Where a boat's outrigger beam meets its root flange, spray and weed catch in the corner. A smooth cover in two halves should lead from flange to tube over the first 1.3 m; this is the after half, and its partner meets it on the upright plane through the beam's axis. The beam is a 101.6 mm tube that leaves the flange squarely, rising at 15°, runs straight for 450 mm and then curves down at 3,800 mm radius. The flange reaches 115 mm abaft the axis, 155 mm above it and 235 mm below. A plywood half rib on the beam, 420 mm out and all above its axis, can steady the skin. It sees only spray, sun and handling. Two a year.

With no load to carry, this can be a thin skin. I vacuum form it in ASA, 3 mm thick, in a hollow tool, so the outside takes the tool's surface and two a year stay affordable.

At the flange it stands 100 mm out from the axis and reaches from 85 mm below to 150 mm above it, inside the flange's edge. From there it tapers over 1,300 mm to 59 mm out and 124 mm high. Its centre line drops with the curved tube, so at the outer end about 5 mm stays free between tube and skin at the side.

The section is fullest in height at the joint plane, with 1.5° of draft there, so the half releases straight out of the tool. Water that enters the open outer end runs down to the root, because the beam rises from there. A 6 mm hole, 14 mm from the flange, lets it out.

The model, in FreeCAD:

```python
"""After fairing.

x runs out from the flange's face along the straight root of the beam's axis, y aft, and z up, square to the beam.
Where the functions say port, keel and deck, read after side, bottom and top.
"""

import math

import FreeCAD as App
import Part
from FreeCAD import Vector

DRAFT = 1.5
TRIM = 0.09  # a shell ends this far short of its seam, for the glue
WEEP_D = 6
FAIRING_L = 1300
FAIRING_WALL = 3
FAIRING_LINES = ((0, 100, -85, 150, 0, 0.15), (650, 78, -76, 108, 0, 0.07), (FAIRING_L, 59, -158, -34, 0, 0))
WEEP_EDGE = 14  # the fairing is open at its outer end, and drains this far from the flange and from the joint plane


def sin(angle):
    return math.sin(math.radians(angle))


def cos(angle):
    return math.cos(math.radians(angle))


def tan(angle):
    return math.tan(math.radians(angle))


def faired(lines, x):
    """Half breadth, keel, deck, drop and fullness at x, on the fair curves through the lines."""
    weights = [math.prod((x - other[0]) / (row[0] - other[0]) for other in lines if other is not row) for row in lines]
    return [sum(weight * row[i] for weight, row in zip(weights, lines)) for i in range(1, 6)]


def skin_point(lines, x, angle):
    """A point of the port side: the angle runs from -90 at the keel to 90 on deck."""
    half, keel, deck, drop, full = faired(lines, x)
    c, s = cos(angle), sin(angle)
    y = half * c * (1 + full * s * s)
    return Vector(x, y, (keel + deck) / 2 + ((deck - keel) / 2 - y * tan(DRAFT)) * s * (1 + full * c * c) + drop * c * c)


def skin_normal(lines, x, angle):
    point = skin_point(lines, x, angle)
    normal = (skin_point(lines, x, angle + 0.01) - point).cross(skin_point(lines, x + 1, angle) - point)
    normal.normalize()
    return normal


def inner_point(lines, x, angle, inset):
    point, normal = skin_point(lines, x, angle), skin_normal(lines, x, angle)
    across = Vector(0, normal.y, normal.z)
    return point - across * (inset / across.dot(across))


def station(lines, x, inset):
    """The port section at x, inset from the skin, and carried a little past the centre plane."""
    angles = [float(angle) for angle in range(-100, 101, 10)]
    points = [inner_point(lines, x, angle, inset) for angle in angles]
    curve = Part.BSplineCurve()
    curve.interpolate(Points=points, Parameters=angles)
    return Part.Wire([curve.toShape(), Part.LineSegment(points[-1], points[0]).toShape()])


def lofted(lines, x0, x1, inset, stations):
    sections = [station(lines, x0 + (x1 - x0) * k / (stations - 1), inset) for k in range(stations)]
    return Part.makeLoft(sections, True, False, False, 8)  # solid, smooth, open, up to degree 8


def fairing_body(inset, overrun=0):
    return lofted(FAIRING_LINES, -overrun, FAIRING_L + overrun, inset, 4)


# The port half, short of the flange and of the joint plane by the trim
port_side = Part.makeBox(FAIRING_L + 100, 300, 800, Vector(TRIM, TRIM, -400))
fairing = fairing_body(0).common(port_side)
fairing = fairing.cut(fairing_body(FAIRING_WALL, 10))

weep = Part.makeCylinder(WEEP_D / 2, 12, Vector(WEEP_EDGE, WEEP_EDGE, faired(FAIRING_LINES, WEEP_EDGE)[1] - 2))

result = fairing.cut(weep)
Part.show(result)
```
